Torque of up to 140 N·m passes through this hub from a reducer's shaft to a track sprocket on a mower, 600 a year, in wet grass. The shaft is 25 mm in diameter and 39 mm long from its shoulder, with an 8 × 7 × 32 mm parallel key, and an M10 bolt with a 34 mm washer clamps the hub from the end. The sprocket is a 12 mm steel plate with a 42.3 mm bore, to be fixed permanently with its middle plane 30 mm from the shaft's shoulder.

A weld is the simplest permanent joint to the plate, so the hub is S235, turned from 50 mm bar and broached for the key.

The larger diameter, 49 mm, runs 24 mm from the shaft's shoulder and ends in a step that sets the sprocket's position. A 42 mm spigot centres the plate. It is 16 mm long, so 4 mm stands proud of the sprocket as a corner for the weld.

The total length of 40 mm is 1 mm more than the shaft's, so that the end washer clamps the hub and not the shaft.

The key decides the strength. It pushes with 140 / 0.0125 = 11,200 N on 3 × 32 mm of hub, or 117 MPa, half of the yield stress. Over the keyway 5.2 mm of wall is left in the spigot. Hub and sprocket are zinc plated after welding, with the bore masked.

The model, in FreeCAD:

```python
"""Sprocket hub."""

import FreeCAD as App
import Part
from FreeCAD import Vector

EDGE = 0.5  # lead-in on turned edges
HUB_D, HUB_SPIGOT, HUB_L, HUB_SHOULDER = 50, 42, 40, 24
SHAFT_D, KEY = 25, (8, 7, 3.3)  # DIN 6885 key: width, height, depth in the hub


def turned(*profile):
    """A solid of revolution about z from corners (radius, z)."""
    points = [Vector(x, 0, z) for x, z in profile]
    face = Part.Face(Part.makePolygon(points + points[:1]))
    return face.revolve(Vector(0, 0, 0), Vector(0, 0, 1), 360)


def keyed_bore(d, key, length):
    """A bore with a DIN 6885 keyway toward +x."""
    bore = Part.makeCylinder(d / 2, length)
    keyway = Part.makeBox(d / 2 + key[2], key[0], length, Vector(0, -key[0] / 2, 0))
    return bore.fuse(keyway).removeSplitter()


r, s, b = HUB_D / 2 - EDGE, HUB_SPIGOT / 2, SHAFT_D / 2
hub = turned((0, 0), (r - EDGE, 0), (r, EDGE), (r, HUB_SHOULDER), (s, HUB_SHOULDER), (s, HUB_L - EDGE), (s - EDGE, HUB_L), (0, HUB_L))
hub = hub.cut(turned((0, 0), (b + EDGE, 0), (b, EDGE), (b, HUB_L - EDGE), (b + EDGE, HUB_L), (0, HUB_L)))
hub = hub.cut(keyed_bore(SHAFT_D, KEY, HUB_L)).removeSplitter()

result = hub
Part.show(result)
```
